A lever in a microscope's base swings a dark stop into the light under the specimen. The part wanted is the end that a finger pushes.
- Lever: a flat tongue, 5 mm wide and 2.28 mm thick, that ends 27 mm from its pivot.
- It comes out through a slot 7 mm high, centred on the tongue's thickness. The slotted wall lies 14.4 to 17.6 mm from the pivot.
- The lever is fitted from inside the base; this part follows from outside, through the slot.
- Travel is 30 degrees. At either end the slot's side lies 4.5 mm from the lever's centre line, and this part must meet it there.
- A finger pushes with about 4 N (estimate, to be tested), and needs a hold at both ends of the travel.
- Used at 10 to 40 C and wiped clean; 2,500 a year.

The tip is both finger grip and stop. It is a small ABS moulding, 15 mm long, that is glued over the steel tongue.

At its root it is 9 mm wide, twice the 4.5 mm to the slot's sides, so it meets them exactly at the ends of the travel. It starts 15 mm from the pivot, within the thickness of the wall, so plastic takes the stop and not the edge of the steel. Its height of 6 mm leaves 0.5 mm above and below in the slot, and lets it pass in from outside.

The pocket is 12 mm deep and takes the tongue from 15 to 27 mm. Its mouth of 5.7 x 2.8 mm leaves about 0.3 mm round the steel for glue. The walls are about 1.6 mm thick. About 12 mm stands out of the base at one end of the swing and 8 mm at the other. The outside has 1 degree of draft, and the outer end is rounded for the finger.

CAD program (FreeCAD, mm):

```python
"""Lever tip. X runs outward along the lever; x = 0 is the tip's root, 15 mm from the pivot."""

import math

import FreeCAD as App
import Part
from FreeCAD import Vector

TIP_W = 9


def rect(x, width, height, radius=0):
    """A rectangle across X, centred on the axis, with its corners rounded by the radius."""
    y, z = width / 2 - radius, height / 2 - radius
    centres = [Vector(x, y, z), Vector(x, -y, z), Vector(x, -y, -z), Vector(x, y, -z)]
    if not radius:
        return Part.makePolygon([*centres, centres[0]])

    corners = []
    for i, centre in enumerate(centres):
        angles = [math.radians(90 * i + a) for a in (0, 45, 90)]
        corners.append([centre + Vector(0, radius * math.cos(a), radius * math.sin(a)) for a in angles])

    edges = []
    for corner, following in zip(corners, [*corners[1:], corners[0]]):
        edges.append(Part.Arc(*corner).toShape())
        edges.append(Part.LineSegment(corner[2], following[0]).toShape())
    return Part.Wire(edges)


def prism(width, height, length, taper, radius=0):
    """A rectangle raised along X from the YZ plane and narrowing by the taper."""
    inset = length * math.tan(math.radians(taper))
    base = rect(0, width, height, radius)
    end = rect(length, width - 2 * inset, height - 2 * inset, radius - inset if radius else 0)
    return Part.makeLoft([base, end], True, True)


tip = prism(TIP_W, 6, 15, 1, 2)
tip = tip.makeFillet(1.2, [e for e in tip.Edges if e.CenterOfMass.x > 15 - 0.01])
tip = tip.cut(prism(5.7, 2.8, 12, 0.6))

result = tip
Part.show(result)
```
